This part holds the two ball bearings that catch a vacuum pump's shaft when its magnets lose power. Heights count from the lower face of the aluminium column above: 74 mm across, 58 mm bore, 130 °C at assembly, 120 °C in service.

- The bearing pair, 24 mm outside, has its top at 0 and is clamped to 10 mm. An 18 mm shaft passes, with a 23.8 mm collar from +3.
- A circuit board of 27 mm radius reaches down to +4 and a core to +8, or 1.9 lower.
- At 25 mm radius, leads arrive at 22.5, 112.5, 157.5, 202.5, 247.5 and 292.5° and leave sideways; a 2.9 mm rod at 67.5° ends at −3.
- Below, on a 66 mm circle, hang magnets: M4 screws into the column every 90° from 0°, M3 at 45 and 225°, 3 mm dowels at 135 and 315°.

Upward push: 360 N (0.95 T on 990 mm²). Yearly: 1,000.

The housing is turned from 6061-T6, then milled and drilled. As the column is aluminium too, heat does not loosen the fit between them. The spigot is 58.04 mm, 0.04 tight, and enters while the column is hot.

The spigot is 6 mm high, which stops it 0.1 mm short of the core at its lowest. Inside it is hollowed to 55 mm, down to +2, so the board clears by the same amount.

The 24 mm bore is 10 mm deep, to clamp the pair between a lip and the magnet below. The lip has a 21 mm bore, so it touches only the outer ring and clears the shaft by 1.5 mm. It is 2 mm thick, 1 mm under the collar; 360 N shears it at 360 / (π × 24 × 2) = 2.4 MPa.

Six slots, 8 mm wide and open at the rim, let the leads out under the column. A blind 3 mm hole takes the rod. The flange has clearance holes for the M4 screws, M3 threads and dowel holes.

The part in OpenSCAD (millimetres):

```openscad
// Bearing housing. Holds the lower touchdown bearings; its spigot centres it in the column, and the axial magnets hang on its dowels.
// The constants' heights count from the pump's floor, with the column's lower face at 54. The finished part stands on z = 0, with that face at z = 10.

$fn = 96;
eps = 0.01;

// Bolts: [m, r, n, start]
CUP_BOLTS = [4, 33, 4, 0];
UPPER_CUP_BOLTS = [3, CUP_BOLTS[1], 2, 45];
DOWELS = [3, CUP_BOLTS[1], 2, 135];
CLEARANCE = 4.5;  // M4
COLUMN_Z = 54;
SKIRT_D = 74;
CORE_D = 58;
HOUSING_SHRINK = 0.04;
HOUSING_SPIGOT = 6;
LEAD_R = 25;
LEAD_SLOT = 8;
KEY_AT = 67.5;
KEY_Z = 50;
KEY_HOLE = 3;  // for the 2.9 mm rod
LEADS = [157.5, 202.5, 247.5, 112.5, -67.5];  // low bearing, motor, top bearing, low sensor, top sensor
THERMISTOR_LEADS = 22.5;
LEAD_SLOTS = concat(LEADS, [THERMISTOR_LEADS]);
LOW_RACE = [15, 24, 5];  // bore, outer diameter, width
HOUSING_Z = 44;
DECK_Z = 56;
CUP_BORE = 20;
CHAMFER = 0.3;

seat = HOUSING_Z + 2 * LOW_RACE[2];
top = COLUMN_Z + HOUSING_SPIGOT;
spigot = CORE_D + HOUSING_SHRINK;

module body() {
    rotate_extrude($fn = 192)
        polygon([
            [LOW_RACE[1] / 2, HOUSING_Z + CHAMFER],
            [LOW_RACE[1] / 2 + CHAMFER, HOUSING_Z],
            [SKIRT_D / 2 - CHAMFER, HOUSING_Z],
            [SKIRT_D / 2, HOUSING_Z + CHAMFER],
            [SKIRT_D / 2, COLUMN_Z],
            [spigot / 2, COLUMN_Z],
            [spigot / 2, top - CHAMFER],
            [spigot / 2 - CHAMFER, top],
            [(CORE_D - 3) / 2, top],
            [(CORE_D - 3) / 2, DECK_Z],
            [(CUP_BORE + 1) / 2, DECK_Z],
            [(CUP_BORE + 1) / 2, seat],
            [LOW_RACE[1] / 2, seat]
        ]);
}

module lead_slot() {
    translate([0, 0, HOUSING_Z - eps])
        linear_extrude(top - HOUSING_Z + 2 * eps)
            hull()
                for (x = [LEAD_R, LEAD_R + 20])
                    translate([x, 0]) circle(d = LEAD_SLOT);
}

module holes(bolts, d) {
    for (i = [0 : bolts[2] - 1])
        rotate([0, 0, bolts[3] + 360 / bolts[2] * i])
            translate([bolts[1], 0, HOUSING_Z - eps])
                cylinder(d = d, h = top - HOUSING_Z + 2 * eps);
}

translate([0, 0, -HOUSING_Z])
    difference() {
        body();

        for (a = LEAD_SLOTS)
            rotate([0, 0, a]) lead_slot();

        holes(CUP_BOLTS, CLEARANCE);
        holes(UPPER_CUP_BOLTS, UPPER_CUP_BOLTS[0]);
        holes(DOWELS, DOWELS[0]);

        rotate([0, 0, KEY_AT])
            translate([LEAD_R, 0, KEY_Z])
                cylinder(d = KEY_HOLE, h = DECK_Z - KEY_Z + eps);
    }
```
